The lid of a small heated cleaning bath is lifted off by hand, often with wet fingers. It needs a grip that sits in the dish pressed into its top.

Sizes are from the centre of the dish floor.

- Lid: 0.6 mm stainless steel 304, 0.16 kg. Its sheet must stay unpierced.
- Dish floor: flat out to 65 mm lengthways and 58 mm across. The lid's rim stands 9 mm above it.
- Finger well: in the middle of the dish, 6 mm deep. The floor starts to curve down into it 47.5 mm from the centre lengthways and 33.5 mm across.
- Fingertips reach under the grip from either long side and need at least 8 mm of height above the well's floor.
- Nothing may stand above the lid's rim.
- The handle carries the lid's weight, several times a day.
- Surroundings: steam and detergent over a bath of up to 70 °C.
- Quantity: 20,000 a year.

The grip has to bridge the well, stay under the rim and join a thin lid without holes. A flat strap with a joggle at each end does this. It is stamped from 1.2 mm stainless steel 304, which spot welds to the lid and withstands steam and detergent. At 20,000 a year, one die can blank and form it.

The strap is 122 mm long and 16 mm wide. Its end tabs lie flat from 51 to 61 mm from the centre, on the flat floor beyond the well, and give the weld electrodes a level seat.

The joggles raise the middle by 5 mm. With the well's 6 mm that leaves 11 mm for fingertips; a flat strap would leave only 6 mm. The well's bare steel floor can come close to 70 °C, which burns skin in about a second, so there must be room for a glove: fingertips of 8 mm in a 1.5 mm glove need 11 mm. A rise of 2.5 mm would leave 8.5 mm, enough for bare fingers only. The top is 6.2 mm above the dish floor, so 2.8 mm below the rim.

The joggles slope at 25 degrees with 2.5 mm inside radii, about twice the thickness, which is gentle for this steel. The tabs' corners are rounded to 3 mm so that they do not catch a finger or cloth.

Lifting the lid: 1.6 N x 100 mm / 4 = 40 N mm, over 3.84 mm³, is about 10 MPa.

Over a hot bath the strap and the lid are safe to touch only with gloves. A hot-surface sign (IEC 60417-5041), 12 mm high, is therefore laser-marked in black on the middle of the strap's top, where the hand is about to go. It is annealed into the surface, not engraved, so it leaves no groove for dirt. The writer of the instructions is asked to call for gloves when the bath is hot.

The part in OpenSCAD (millimetres):

```openscad
// Lid handle. The hot-surface sign on its top is laser-marked and has no depth.

$fn = 96;

STRAP_L = 122;
STRAP_W = 16;
STRAP_CORNER = 3;
STRAP_TAB = 11;
STRAP_T = 1.2;
STRAP_RISE = 5;  // with the 6 mm well, room for a gloved fingertip
STRAP_SLOPE = 25;
STRAP_R = 2.5;  // inside of the bends

eps = 0.01;

foot = STRAP_L / 2 - STRAP_TAB;
top = foot - STRAP_RISE / tan(STRAP_SLOPE);
bend = STRAP_R + STRAP_T / 2;  // middle of the sheet
setback = bend * tan(STRAP_SLOPE / 2);

function arc(centre, r, from, to, steps = 8) =
    [for (i = [0:steps])
        let (a = from + (to - from) * i / steps)
        centre + r * [cos(a), sin(a)]];

// One face of the sheet, t above its middle, from the right end to the left.
function face(t) =
    let (right = concat(
        [[STRAP_L / 2 + eps, STRAP_T / 2 + t]],
        arc([foot + setback, STRAP_T / 2 + bend], bend - t, -90, -90 - STRAP_SLOPE),
        arc([top - setback, STRAP_RISE + STRAP_T / 2 - bend], bend + t, 90 - STRAP_SLOPE, 90)
    ))
    concat(right, [for (i = [len(right) - 1:-1:0]) [-right[i][0], right[i][1]]]);

// The section of the folded sheet.
module folded_section() {
    upper = face(STRAP_T / 2);
    lower = face(-STRAP_T / 2);
    polygon(concat(upper, [for (i = [len(lower) - 1:-1:0]) lower[i]]));
}

module outline() {
    offset(r = STRAP_CORNER)
        square([STRAP_L - 2 * STRAP_CORNER, STRAP_W - 2 * STRAP_CORNER], center = true);
}

module strap() {
    intersection() {
        rotate([90, 0, 0])
            linear_extrude(STRAP_W + 2 * eps, center = true)
                folded_section();
        translate([0, 0, -1])
            linear_extrude(STRAP_RISE + STRAP_T + 2)
                outline();
    }
}

strap();
```
